Servo back cover, 5,000 a year. Datum: middle of its outer face, z inward. The upper housing, 40 mm square, starts at z 3.5 and leaves the corners beyond x, y = ±14.5, and 7.1 mm circles at ±16, free to z 8. A board's underside lies at z 7.5; M2 x 16 screws at x ±8, y ±10.25 end at z 17.7. Brick pins (4.85 mm holes, 6.4 x 0.8 counterbores) or M3 bolts enter at x, y = ±16, 2.5 N each. A display, x -10.2 to 6.7, 16.4 wide, faces out at z 3.2 and shows 10.6 x 14.4. A switch at y 11.7 has its tip at z 5.9 and travels 0.15. Connector undersides: +x z 2 (keel to 0.3), 16 wide; -y z 2.4, 10 wide; +y z 4.3, 8 wide. A 20 mm lens fills the -x edge. A 12.2 x 16 x 0.5 window is stuck over the display's opening. Through the back, a T6 key reaches four motor screws at x, y = ±12.02. Tools open in one pull; walls under 0.9 fill poorly.

At 5,000 a year I mould it in PC-ABS, with a 1.4 mm back. The connector notches run out at the rim, z 3.4, so the tool needs no side action.

Corner posts rise to z 6.8, which leaves 1.2 mm of the free corner for a brick pin's lip. Their holes are drafted toward the back and measure 4.85 mm at the far end, where the lip catches.

The screw heads seat at z 1.7 (17.7 - 16), sunk in the back. Round the same screws, four posts carry the board at z 7.5. With four stops they form the display's pocket. Its lead-in thins them to 0.5 mm, where filling must be tested.

The button is a flap cut from the back, so it needs no extra part. It is thinned to a 0.9 mm leaf where it bends. Its pusher ends at z 5.75, 0.15 mm short of the switch, so the switch is never held down.

The model, in FreeCAD:

```python
"""Lower shell."""

import math
import FreeCAD as App
import Part
from FreeCAD import Vector

HOUSING_H = 15.2
EDGE_BREAK = 0.2
BASE_FLOOR = 2.5
MOTOR_SCREW_PCD = 34
CASE_SCREW_X = 16
CASE_SCREW_Y = 20.5
CASE_SCREW_L = 16
BODY, CORNER_R = 40, 4
WALL = 1.4
DRAFT, WALL_DRAFT, BACK_DRAFT = 1, 0.6, 1.5
FIT = 0.1  # between mouldings, a side
SEAM_Z = 3.4
POST_Z = 6.8
SLOT_Z = 8
EDGE_R = 0.5
INSIDE_R, ROOT_R = 0.6, 0.4  # inside corners, and the roots of walls and bosses
TONGUE_W = 29
CORNER_PITCH = 32  # brick-pin holes: LEGO Technic, 4 x 8 mm
PIN_HOLE, PIN_RECESS_D, PIN_RECESS_H = 4.85, 6.4, 0.8  # the hole has this size at its far end, where a pin's lip catches
POST_D = 7.8
POST_INNER_D = 6.9
CORNER_BLOCK_R = 3.6
KEY_HOLE = 2.6  # a T6 key reaches the motor screws
CASE_HOLE, CASE_HEAD_ROOM = 2.2, 4.2
SCREW_TIP_Z = HOUSING_H + BASE_FLOOR  # the M2 screws end there
CASE_SEAT_Z = SCREW_TIP_Z - CASE_SCREW_L
BOARD_POST_D, CASE_BOSS_D = 4.2, 6.1
CRADLE_WALL = 1.2
STOP_PITCH, STOP_L, STOP_W, STOP_Z = 12.6, 1.8, 1.2, 5.8  # four stops and the posts form the display's pocket
GLASS_LEAD_X, GLASS_LEAD_Y = 1.2, 0.25  # the pocket's lead-in, a side, at the board
LABEL_DEPTH = 0.2
BACK_LABEL_W, BACK_LABEL_L = 10, 8
VIEW_X, VIEW_Y = 10.6, 14.4
WINDOW_X = 12.5
WINDOW_Y = 16.3
WINDOW_RECESS = 0.6
WINDOW_R = 0.6
FRAME_Z, FRAME_WALL = 3.1, 1.3  # shroud round the display
FLAP_W, FLAP_TIP, FLAP_ROOT, FLAP_SLOT, FLAP_R = 7.9, 11.1, 18.1, 1, 1.5
FLAP_T = 1.05
LEAF_T, LEAF_FROM = 0.9, 16.1  # the flap's spring, the thinnest wall that fills: 3 N and 1% of strain at the click
FLAP_HINGE = FLAP_ROOT - FLAP_SLOT / 2
PUSHER_Y, PUSHER_D, PUSHER_GAP = 11.9, 1.4, 0.15  # the gap lets the tallest switch spring back
LENS_W = 20
LENS_R = 1
LENS_LOBE_X, LENS_WAIST_X, LENS_WAIST_W = -16, -17.1, 9.6
LENS_FLANGE = 1
BOARD_Z = 7.5
I2C_W = 10
I2C_H = 5.1
BUS_W = 16
BUS_FROM_X = 11
BUS_FROM_Z = 2
BUS_KEEL_Z = 0.3
BUS_KEEL_STEP_X = 16.2
BUS_CUT_X, BUS_LEDGE_SPAN = 10, 13.4  # recess in the back, and the opening between the ledges that carry the header
BUS_LEDGE_Z = BUS_FROM_Z - FIT / 2
DEBUG_W = 8
DEBUG_H = 3.2
PORT_GAP = 0.15
SWITCH_H = 1.6
PUSHER_H = BOARD_Z - SWITCH_H - PUSHER_GAP - FLAP_T
GLASS_FROM_X, GLASS_TO_X, GLASS_W, GLASS_T, GLASS_Z = -10.2, 6.7, 16.4, 1.3, 3.2
HALF = BODY / 2
CORNERS = [(x * CORNER_PITCH / 2, y * CORNER_PITCH / 2) for x in (-1, 1) for y in (-1, 1)]
CASE_SCREWS = [(x * CASE_SCREW_X / 2, y * CASE_SCREW_Y / 2) for x in (-1, 1) for y in (-1, 1)]
MOTOR_SCREWS = [(MOTOR_SCREW_PCD / 2 * math.cos(math.radians(a)), MOTOR_SCREW_PCD / 2 * math.sin(math.radians(a))) for a in range(45, 360, 90)]


def row(count, pitch):
    return [(k - (count - 1) / 2) * pitch for k in range(count)]


def lean(height, angle=DRAFT):
    return height * math.tan(math.radians(angle))


def rectangle(x, y, length, width, radius=0.0):
    """Corners (x, y, radius) of a rectangle, counter-clockwise from its low corner."""
    return [(x, y, radius), (x + length, y, radius), (x + length, y + width, radius), (x, y + width, radius)]


def outline(corners, z, inset=0.0):
    """Closed wire at height z round counter-clockwise corners (x, y, radius), moved inward by inset."""
    count = len(corners)
    points = [Vector(x, y, z) for x, y, radius in corners]
    ways = [(points[(k + 1) % count] - points[k]).normalize() for k in range(count)]
    bends = []
    for k in range(count):
        a, b, radius = ways[k - 1], ways[k], corners[k][2]
        spread = 1 + a.dot(b)
        turn = a.x * b.y - a.y * b.x
        side = math.copysign(1, turn)
        inward = Vector(-a.y - b.y, a.x + b.x, 0) * (1 / spread)
        corner = points[k] + inward * inset
        if radius:
            radius -= side * inset
        reach = radius * abs(turn) / spread
        middle = corner + inward * (side * radius * (1 - 1 / inward.Length))
        bends.append((corner - a * reach, middle, corner + b * reach))
    edges = []
    for k, (start, middle, end) in enumerate(bends):
        if (end - start).Length > 1e-6:
            edges.append(Part.Arc(start, middle, end).toShape())
        following = bends[(k + 1) % count][0]
        if (following - end).Length > 1e-6:
            edges.append(Part.LineSegment(end, following).toShape())
    return Part.Wire(edges)


def drafted(corners, from_z, to_z, angle=DRAFT):
    """A solid that has the full outline at from_z and narrows toward to_z."""
    inset = lean(abs(to_z - from_z), angle)
    return Part.makeLoft([outline(corners, from_z), outline(corners, to_z, inset)], True, True)


def room_plan():
    """Plan of the hollow at the seam, between the walls and the corner blocks."""
    wall, block = HALF - WALL, CORNER_PITCH / 2 - CORNER_BLOCK_R
    return [(wall, -block, INSIDE_R), (wall, block, INSIDE_R), (block, block, CORNER_BLOCK_R),
            (block, wall, INSIDE_R), (-block, wall, INSIDE_R), (-block, block, CORNER_BLOCK_R),
            (-wall, block, INSIDE_R), (-wall, -block, INSIDE_R), (-block, -block, CORNER_BLOCK_R),
            (-block, -wall, INSIDE_R), (block, -wall, INSIDE_R), (block, -block, CORNER_BLOCK_R)]


def corner_gap(grow=0.0):
    """The room between two of the upper shell's tongues, in which a post of the lower shell stands."""
    start = TONGUE_W / 2 - grow
    return drafted(rectangle(start, start, HALF / 2, HALF / 2), SEAM_Z, SLOT_Z)


def wall_notch(angle, width, from_z, to_z, inner=HALF - WALL - 1):
    """A drafted notch through the wall that faces that way. It is open at from_z, and `width` wide at to_z."""
    height, depth = abs(to_z - from_z), HALF - inner + 2
    full = width + 2 * lean(height)
    notch = drafted(rectangle(inner - lean(height), -full / 2, depth, full), from_z, to_z)
    return notch.rotated(Vector(0, 0, 0), Vector(0, 0, 1), angle)


def lens_plan(shrink=0.0):
    """Outline of the lamp lens in the back face; it runs out past the wall."""
    slope = LENS_LOBE_X - LENS_WAIST_X
    radius = LENS_R - shrink
    side = [(-HALF - 2, LENS_W / 2 - shrink, 0), (LENS_LOBE_X - shrink, LENS_W / 2 - shrink, radius),
            (LENS_LOBE_X - shrink, LENS_WAIST_W / 2 + slope + shrink / 2, radius),
            (LENS_WAIST_X - shrink, LENS_WAIST_W / 2 + shrink / 2, radius)]
    return [(x, -y, r) for x, y, r in side] + side[::-1]


def lower_notches():
    """All that is cut out of the lower shell's rim."""
    from_x, width, length = BUS_FROM_X - FIT, BUS_W + 2 * PORT_GAP, HALF - BUS_FROM_X + 2
    lens_way = drafted(lens_plan(-lean(SEAM_Z)), SEAM_Z, 0)
    # between the ledges under the header's shoulders
    keel_way = drafted(rectangle(from_x, -BUS_LEDGE_SPAN / 2, length, BUS_LEDGE_SPAN), BUS_LEDGE_Z, BUS_KEEL_Z)
    keel_step = drafted(rectangle(BUS_KEEL_STEP_X - PORT_GAP, -width / 2, HALF - BUS_KEEL_STEP_X + 2, width),
                        BUS_LEDGE_Z, BUS_KEEL_Z)
    return [lens_way, keel_way, keel_step, wall_notch(0, width, SEAM_Z, BUS_LEDGE_Z, inner=from_x),
            wall_notch(-90, I2C_W + 2 * PORT_GAP, SEAM_Z, BOARD_Z - I2C_H - FIT)]


def lower_skin():
    """The lower shell's outside up to the seam, still solid, with all that is sunk into the back face."""
    skin = drafted(rectangle(-HALF, -HALF, BODY, BODY, CORNER_R), SEAM_Z, 0, BACK_DRAFT)
    skin = skin.makeFillet(EDGE_R, [e for e in skin.Edges if e.CenterOfMass.z < 0.01])
    sunk = []
    for places, d, depth in ((CORNERS, PIN_RECESS_D, PIN_RECESS_H), (CASE_SCREWS, CASE_HEAD_ROOM, CASE_SEAT_Z)):
        for x, y in places:
            sunk.append(Part.makeCone(d / 2 + lean(depth, WALL_DRAFT), d / 2, depth, Vector(x, y, 0)))
    sunk.append(drafted(rectangle(-WINDOW_X / 2, -WINDOW_Y / 2, WINDOW_X, WINDOW_Y, WINDOW_R), 0, WINDOW_RECESS))
    # label recess under the I2C socket
    sunk.append(drafted(rectangle(-BACK_LABEL_W / 2, -HALF - BACK_LABEL_L, BACK_LABEL_W, 2 * BACK_LABEL_L), 0, LABEL_DEPTH))
    # recess round the RS485 header's keel
    width = BUS_W + 2 * PORT_GAP
    sunk.append(drafted(rectangle(BUS_CUT_X, -width / 2, HALF, width), 0, BUS_KEEL_Z))
    return skin.cut(sunk)


def corner_posts():
    """Posts of the brick-pin holes: full size where they show, slimmer behind the tongues."""
    def post(d):
        height = POST_Z - SEAM_Z
        cone = Part.makeCone(d / 2, d / 2 - lean(height), height, Vector(CORNER_PITCH / 2, CORNER_PITCH / 2, SEAM_Z))
        return cone.makeFillet(EDGE_BREAK, [e for e in cone.Edges if e.CenterOfMass.z > POST_Z - 0.01])

    one = post(POST_D).common(corner_gap(-FIT)).fuse(post(POST_INNER_D)).removeSplitter()
    return [one.rotated(Vector(0, 0, 0), Vector(0, 0, 1), angle) for angle in (0, 90, 180, 270)]


def pin_holes():
    """The four brick-pin holes, drafted toward the back face."""
    return [Part.makeCone(PIN_HOLE / 2 + lean(POST_Z, WALL_DRAFT), PIN_HOLE / 2, POST_Z, Vector(x, y, 0)) for x, y in CORNERS]


def shroud_outline(z, inset=0.0):
    """Outline of the display's shroud and the four case screw bosses, with rounded inside corners."""
    half_x, half_y = VIEW_X / 2 + FRAME_WALL, VIEW_Y / 2 + FRAME_WALL
    boss = Vector(CASE_SCREW_X / 2, CASE_SCREW_Y / 2, 0)
    boss_r, inside_r = CASE_BOSS_D / 2 - inset, INSIDE_R + inset
    span = CASE_BOSS_D / 2 + INSIDE_R
    x, y = half_x + INSIDE_R, half_y + INSIDE_R
    centre_a = Vector(x, boss.y - math.sqrt(span ** 2 - (boss.x - x) ** 2), 0)
    centre_b = Vector(boss.x - math.sqrt(span ** 2 - (boss.y - y) ** 2), y, 0)

    def inside_corner(centre, to_wall):
        to_boss = (boss - centre).normalize()
        between = (to_wall + to_boss).normalize()
        return [centre + way * inside_r for way in (to_wall, between, to_boss)]

    far = boss + Vector(1, 1, 0).normalize() * boss_r
    quarter = inside_corner(centre_a, Vector(-1, 0, 0)) + [far] + inside_corner(centre_b, Vector(0, -1, 0))[::-1]
    quarters = []
    for sx, sy in ((1, 1), (-1, 1), (-1, -1), (1, -1)):
        points = [Vector(sx * p.x, sy * p.y, z) for p in quarter]
        quarters.append(points if sx * sy > 0 else points[::-1])
    edges = []
    for k, p in enumerate(quarters):
        edges += [Part.Arc(p[i], p[i + 1], p[i + 2]).toShape() for i in (0, 2, 4)]
        edges.append(Part.LineSegment(p[6], quarters[(k + 1) % 4][0]).toShape())
    return Part.Wire(edges)


def lower_room():
    """The hollow inside the lower shell, round its corner blocks, bosses and the display's shroud."""
    room = drafted(room_plan(), SEAM_Z, WALL, BACK_DRAFT)
    shroud = Part.makeLoft([shroud_outline(WALL), shroud_outline(FRAME_Z, lean(FRAME_Z - WALL))], True, True)
    room = room.cut(shroud)
    room = room.makeFillet(ROOT_R, [e for e in room.Edges if e.CenterOfMass.z < WALL + 0.01])
    # cradle of the RS485 header
    width = BUS_W + 2 * (PORT_GAP + CRADLE_WALL)
    room = room.cut(drafted(rectangle(BUS_FROM_X - FIT - CRADLE_WALL, -width / 2, HALF, width), WALL, FRAME_Z))
    # the corner is square where the lens's flange lies
    width = LENS_W + 2 * (LENS_FLANGE + PORT_GAP)
    flange_room = drafted(rectangle(-HALF + WALL, -width / 2, WALL, width), SEAM_Z, WALL, BACK_DRAFT)
    return room.fuse(flange_room).removeSplitter()


def flap_plan(grow):
    """The button flap, grown by so much; it ends at the hinge line, just short of its root."""
    x, y, radius = FLAP_W / 2 + grow, FLAP_TIP - grow, FLAP_R + grow
    return [(-x, y, radius), (x, y, radius), (x, FLAP_HINGE, 0), (-x, FLAP_HINGE, 0)]


def flap_slot_plan():
    """The U-shaped slot round the button flap, with round ends."""
    inner, outer, end_r = FLAP_W / 2, FLAP_W / 2 + FLAP_SLOT, FLAP_SLOT / 2
    return [(-outer, FLAP_TIP - FLAP_SLOT, FLAP_R + FLAP_SLOT), (outer, FLAP_TIP - FLAP_SLOT, FLAP_R + FLAP_SLOT),
            (outer, FLAP_ROOT, end_r), (inner, FLAP_ROOT, end_r),
            (inner, FLAP_TIP, FLAP_R), (-inner, FLAP_TIP, FLAP_R),
            (-inner, FLAP_ROOT, end_r), (-outer, FLAP_ROOT, end_r)]


def glass_way():
    """The display's pocket, and above it the funnel that leads the glass in."""
    length, width = GLASS_TO_X - GLASS_FROM_X + 2 * PORT_GAP, GLASS_W + 2 * PORT_GAP
    draft = lean(GLASS_Z + GLASS_T - FRAME_Z)
    sections = []
    for z, more_x, more_y in ((FRAME_Z, 0, 0), (GLASS_Z + GLASS_T, draft, draft), (BOARD_Z, GLASS_LEAD_X, GLASS_LEAD_Y)):
        sections.append(outline(rectangle(GLASS_FROM_X - PORT_GAP - more_x, -width / 2 - more_y,
                                          length + 2 * more_x, width + 2 * more_y), z))
    return Part.makeLoft(sections, True, True)


board_posts = []
for x, y in CASE_SCREWS:
    board_posts.append(Part.makeCone(BOARD_POST_D / 2 + lean(BOARD_Z - FRAME_Z), BOARD_POST_D / 2,
                                     BOARD_Z - FRAME_Z, Vector(x, y, FRAME_Z)))
# stops at both ends of the glass
for x, length in ((GLASS_FROM_X - STOP_L, STOP_L), (GLASS_TO_X - ROOT_R, STOP_L + ROOT_R)):
    for y in row(2, STOP_PITCH):
        board_posts.append(drafted(rectangle(x, y - STOP_W / 2, length, STOP_W), WALL, STOP_Z, WALL_DRAFT))
pocket = glass_way()
board_posts = [post.cut(pocket) for post in board_posts]

shell = lower_skin().cut(lower_room())
for notch in lower_notches():
    shell = shell.cut(notch)
# sill of the debug opening
sill = drafted(rectangle(-DEBUG_W / 2, HALF - WALL, DEBUG_W, WALL), SEAM_Z, BOARD_Z - DEBUG_H - FIT)
shell = shell.fuse(corner_posts() + board_posts + [sill]).removeSplitter()
# opening for the display
shell = shell.cut(drafted(rectangle(-VIEW_X / 2, -VIEW_Y / 2, VIEW_X, VIEW_Y, WINDOW_R), FRAME_Z, 0))
# U-shaped cut round the button flap
shell = shell.cut(Part.Face(outline(flap_slot_plan(), 0)).extrude(Vector(0, 0, WALL + ROOT_R)))
# the flap is thinned
shell = shell.cut(Part.Face(outline(flap_plan(FLAP_SLOT / 2), FLAP_T)).extrude(Vector(0, 0, WALL - FLAP_T)))
# and again, to a leaf, where it bends
shell = shell.cut(Part.makeBox(FLAP_W + FLAP_SLOT, FLAP_ROOT - LEAF_FROM, WALL - LEAF_T,
                               Vector(-(FLAP_W + FLAP_SLOT) / 2, LEAF_FROM, LEAF_T)))
# its pusher ends just under the switch
shell = shell.fuse(Part.makeCone(PUSHER_D / 2, PUSHER_D / 2 - lean(PUSHER_H), PUSHER_H, Vector(0, PUSHER_Y, FLAP_T)))
shell = shell.cut(pin_holes())
for places, d, bottom, top in ((MOTOR_SCREWS, KEY_HOLE, 0, WALL + ROOT_R), (CASE_SCREWS, CASE_HOLE, CASE_SEAT_Z, BOARD_Z)):
    shell = shell.cut([Part.makeCone(d / 2, d / 2 + lean(top - bottom, WALL_DRAFT), top - bottom, Vector(x, y, bottom))
                       for x, y in places])

result = shell.removeSplitter()
Part.show(result)
```
